A small linear actuator pulls a steel tendon, and this part links the two. The actuator's rod is 4.45 mm in diameter, with an M3 thread 6 mm deep in its end face. The tendon, a 0.5 mm wire rope, ends in a round loop with 2.5 mm inside radius, closed by crimping once it has been led through this part. The pull runs along the rod's axis, 18 N in use and 30 N when the driver cuts out. The rope must not be cut or kinked where it passes. There is free room all round in a dry lab, and 20 are needed each year.

The loop sets the ring's section. I make the ring 8 mm across and 4 mm thick with a 4 mm bore, so the loop closes round a section 2 mm by 4 mm. With its centre on the ring's outer edge, a square bore corner would lie √(2² + 2²) = 2.83 mm away and cut into a loop of 2.5 mm radius. A 0.5 mm chamfer on both sides brings the corners back to 2.5 mm.

A 5 mm neck ends in a shoulder that comes within half a turn of the rod, where threadlocker holds the eye upright, and a 4.5 mm long M3 stud stays short of the thread's floor. The relief behind the shoulder is the stud's weakest section, 2.3 mm across, and carries 30/4.15 = 7 MPa.

Stainless 303 turns well and gives the rope a smooth bare surface. The blank is turned as a ball on a stud, then the flats, outline and bore are milled.

The model, in OpenSCAD:

```openscad
// Rod eye. A ring on a short neck and a stud; its origin is the ring's centre.

$fn = 96;

eye_d = 8;
eye_t = 4;
eye_edge = 0.2;
eye_bore = 4;
eye_chamfer = 0.5;
neck_d = 5;
neck_x = 5.8;
flat_x = 3.8;
eye_stud_d = 3;
eye_stud_len = 4.5;
lead_in = 0.3;
// width of a thread's relief, and how far it lies under the thread's diameter
relief_w = 1;
relief_cut = 0.7;

end = neck_x + eye_stud_len;
eps = 0.01;

// A round piece along x, from corners [x, diameter].
module round_piece(corners) {
    rotate([0, 90, 0])
        rotate_extrude()
            polygon([for (c = corners) [c[1] / 2, c[0]]]);
}

// The eye's disc, with rounded edges.
module disc() {
    rotate([90, 0, 0])
        rotate_extrude()
            hull() {
                translate([0, -eye_t / 2])
                    square([eye_d / 2 - eye_edge, eye_t]);
                for (side = [-1, 1])
                    translate([eye_d / 2 - eye_edge, side * (eye_t / 2 - eye_edge)])
                        circle(r = eye_edge);
            }
}

// The bore, countersunk at both ends.
module bore() {
    r = eye_bore / 2;
    rotate([90, 0, 0])
        rotate_extrude()
            polygon([
                [0, -eye_t / 2 - eps],
                [r + eye_chamfer + eps, -eye_t / 2 - eps],
                [r, -eye_t / 2 + eye_chamfer],
                [r, eye_t / 2 - eye_chamfer],
                [r + eye_chamfer + eps, eye_t / 2 + eps],
                [0, eye_t / 2 + eps]
            ]);
}

difference() {
    union() {
        disc();
        round_piece([
            [0, 0],
            [0, neck_d],
            [neck_x - lead_in, neck_d],
            [neck_x, neck_d - 2 * lead_in],
            [neck_x, eye_stud_d - relief_cut],
            [neck_x + relief_w, eye_stud_d - relief_cut],
            [neck_x + relief_w, eye_stud_d],
            [end - lead_in, eye_stud_d],
            [end, eye_stud_d - 2 * lead_in],
            [end, 0]
        ]);
    }
    // flats on the neck, flush with the eye's faces
    for (side = [-1, 1])
        translate([flat_x - eye_d, side * (eye_t / 2 + eye_d / 2), 0])
            cube([2 * eye_d, eye_d, 2 * eye_d], center = true);
    bore();
}
```
